- Needed: 6,000 a year, two for each underwater vehicle.
- Holds a 9 W LED dry at 1.0 MPa, gives its heat to the sea, and carries its lead into the hull.
- Datum: the hull's flat sealing face, z = 0, z forward.
- Hull: an M10 x 1 thread, 24 mm deep, with an O-ring in the face at a mean radius of 8.25 mm.
- LED: on a 16 mm round board, 1.6 mm thick. Four cores come through the board at radius 3.7 into one 2.4 mm lead, whose crimped contacts need a 6 mm hole.
- Window: 21 mm across and 4 mm thick, seated at z = 15, with a 21 x 1.5 O-ring round it.
- A clamp ring with an M24 x 1 thread enters from the front; the housing ends at z = 25.
- Water stands all round; keep within 30 mm across.

Heat and pressure both favour one thick piece of metal, so the housing is turned from 6061 bar and hard anodised. The LED's board sits on a floor at z = 9.5, bonded over a ring from 9 to 16 mm across. From there heat reaches a wet outside 28 mm across and 25 mm long, about 2,200 mm².

The steps follow the contents. A 9 mm room behind the LED gathers the four cores, and a 6 mm bore through the neck passes the contacts before they go into their plug. The window's O-ring lies in a groove 23.3 mm across, and the M24 thread ends above it.

The neck is 20 mm long, with a relief at its root so that the shoulder closes fully on the hull's O-ring. The sea helps: it presses the housing home with 1.0 x π x 8.25² = 214 N. Two flats, 24 mm apart and 8 mm long, take a spanner.

The inside is cut in one chucking, which keeps window seat, groove and thread true to each other.

The part in CadQuery (millimetres):

```python
"""Lamp housing. z runs forward, and the hull's sealing face, the brief's z = 0, lies at z = 148 here."""

import cadquery as cq

LAMP_NECK, LAMP_D, LAMP_RING = 10, 28, 24  # neck M10 x 1, ring M24 x 1
LED_X, LAMP_SEAT, LAMP_FACE = 157.5, 163, 173  # z of the LED's floor, the window's seat and the front end
LAMP_WINDOW_D = 21
LAMP_WINDOW_T = 4
LAMP_BOSS = 148


LAMP_NECK_END = 128
NECK_RELIEF = 1.5


def neck(d, end, face):
    """From the end of a neck of 1 mm pitch to its shoulder, with lead-in and relief."""
    root = d / 2 - 0.7
    return [(root, end), (d / 2, end + 0.7), (d / 2, face - NECK_RELIEF), (root, face - NECK_RELIEF), (root, face)]


LAMP_NECK_BORE, LAMP_FLATS, LAMP_FLATS_END = 6, 24, 156  # the bore passes the lead's contacts, which are then pushed into their plug
LED_D = 17
LEAD_ROOM_D, LEAD_ROOM_X = 9, LED_X - 5  # drilled behind the LED
LAMP_GROOVE_D = LAMP_WINDOW_D + 2.3  # for O-ring 21 x 1.5

window, thread, front = LAMP_WINDOW_D / 2 + 0.05, LAMP_RING / 2, LAMP_SEAT + LAMP_WINDOW_T
profile = [
    (LAMP_NECK_BORE / 2, LAMP_NECK_END),
    *neck(LAMP_NECK, LAMP_NECK_END, LAMP_BOSS),
    (LAMP_D / 2 - 1, LAMP_BOSS),
    (LAMP_D / 2, LAMP_BOSS + 1),
    (LAMP_D / 2, LAMP_FACE),
    (thread, LAMP_FACE),
    (thread, front + 1.8),
    (thread + 0.2, front + 1.8),
    (thread + 0.2, front - 0.2),
    (window, front - 0.2),
    (window, LAMP_SEAT + 2.8),
    (LAMP_GROOVE_D / 2, LAMP_SEAT + 2.8),
    (LAMP_GROOVE_D / 2, LAMP_SEAT + 0.8),
    (window, LAMP_SEAT + 0.8),
    (window, LAMP_SEAT),
    (LED_D / 2, LAMP_SEAT),
    (LED_D / 2, LED_X),
    (LEAD_ROOM_D / 2, LED_X),
    (LEAD_ROOM_D / 2, LEAD_ROOM_X),
    (LAMP_NECK_BORE / 2, LEAD_ROOM_X - 0.9),
]
body = cq.Workplane("XZ").polyline(profile).close().revolve(360, (0, 0), (0, 1))

flat = cq.Workplane("XY", origin=(0, LAMP_FLATS / 2, LAMP_BOSS)).box(
    2 * LAMP_D, LAMP_D, LAMP_FLATS_END - LAMP_BOSS, centered=(True, False, False)
)

result = body.cut(flat).cut(flat.mirror("XZ"))
```
